A cooling fan stands on a sheet steel shelf beside a transformer. The shelf's inner edge hangs from the frame at two points, and this part fills the gap at each. Shelf and part must reach the fitters as one piece.

Sizes are from the axis of the M10 bolt that passes through frame, part and shelf:

- The shelf is 3 mm thick. Its flat top ends 22 mm to one side, where a bend begins, and 30 mm toward the frame's middle.
- The frame's flange is 29 mm above the shelf and 10 mm thick. It reaches 25 mm outward.
- The fan's case begins 28 mm outward.
- The bolt is 55 mm long, with a self-locking nut 11.4 mm high under the shelf.
- Load: at most half of 24 kg, times 1.5 for a jerk in lifting, or about 180 N.
- Four per transformer, 1,200 a year.

A plain spacer does this job: a 29 mm length of 40 mm square S235 bar with an 11 mm hole through it. The bar is sawn to length and drilled once, and mild steel welds to the shelf without trouble.

With the spacer in place, the bolt can be pulled tight without bending the 3 mm shelf up toward the flange. The 180 N load is trifling for an M10 bolt, so the neighbours set the size. From the bolt's axis the block reaches 20 mm each way. That keeps it 2 mm inside the shelf's bend, 5 mm inside the flange's tip and 8 mm from the fan's case.

Flange, block and shelf add up to 10 + 29 + 3 = 42 mm. The nut brings that to 53.4 mm, so the 55 mm bolt fills its locking ring. The hole gives the bolt 1 mm of play for lining up shelf and frame.

The part in build123d (millimetres):

```python
"""Shelf hanger."""

from functools import cache
from build123d import *

CLEAR = {3: 3.4, 4: 4.5, 5: 5.5, 6: 6.6, 8: 9, 10: 11, 12: 13.5, 16: 17.5}  # clearance holes
HANGER_M = 10
CLAMP_H = 140
LOWER_Z = 216
LOWER_0 = LOWER_Z - CLAMP_H / 2
SHELF_TOP = 117
HANGER_SIDE = 40
ON = (Align.CENTER, Align.CENTER, Align.MIN)


@cache
def make_shelf_hanger():
    with BuildPart() as hanger:
        Box(HANGER_SIDE, HANGER_SIDE, LOWER_0 - SHELF_TOP, align=ON)
        Hole(CLEAR[HANGER_M] / 2)
    return hanger.part


result = make_shelf_hanger()
```
